The fixed centre in a grinder's tailstock is an 18 mm shaft that slides in an 18 mm bore once its set screw is loosened. Its rear end carries an M8 stud, 10 mm long from the shaft's shoulder, with the first 2 mm relieved. A cap on this stud covers the thread, gives the fingers a hold for setting the centre and keeps it from slipping out through the front; it meets hands and grit, carries no other load, and 200 are made a year.

A hand part with one thread is quickest turned from bar. C45 is ample, and chrome keeps it clean to the touch.

At 22 mm the cap is 4 mm wider than the shaft, enough to grip and too wide to pass the bore. It is 18 mm long, about a fingertip. Both ends have 2.5 mm chamfers, so no sharp edge meets the hand.

The hole is 13 mm deep for a 10 mm stud. The cap therefore tightens against the shaft's shoulder before the stud reaches the bottom, and 5 mm of solid end remains.

The part in FreeCAD (millimetres):

```python
"""Centre cap."""

import FreeCAD as App
import Part
from FreeCAD import Vector

d, length = 22, 18
lead = 2.5
bore_d, bore_end = 8, 13

cap = Part.makeCylinder(d / 2, length)
cap = cap.makeChamfer(lead, [e for e in cap.Edges if isinstance(e.Curve, Part.Circle)])

bore = Part.makeCylinder(bore_d / 2, bore_end, Vector(0, 0, 0))

result = cap.cut(bore)
Part.show(result)
```
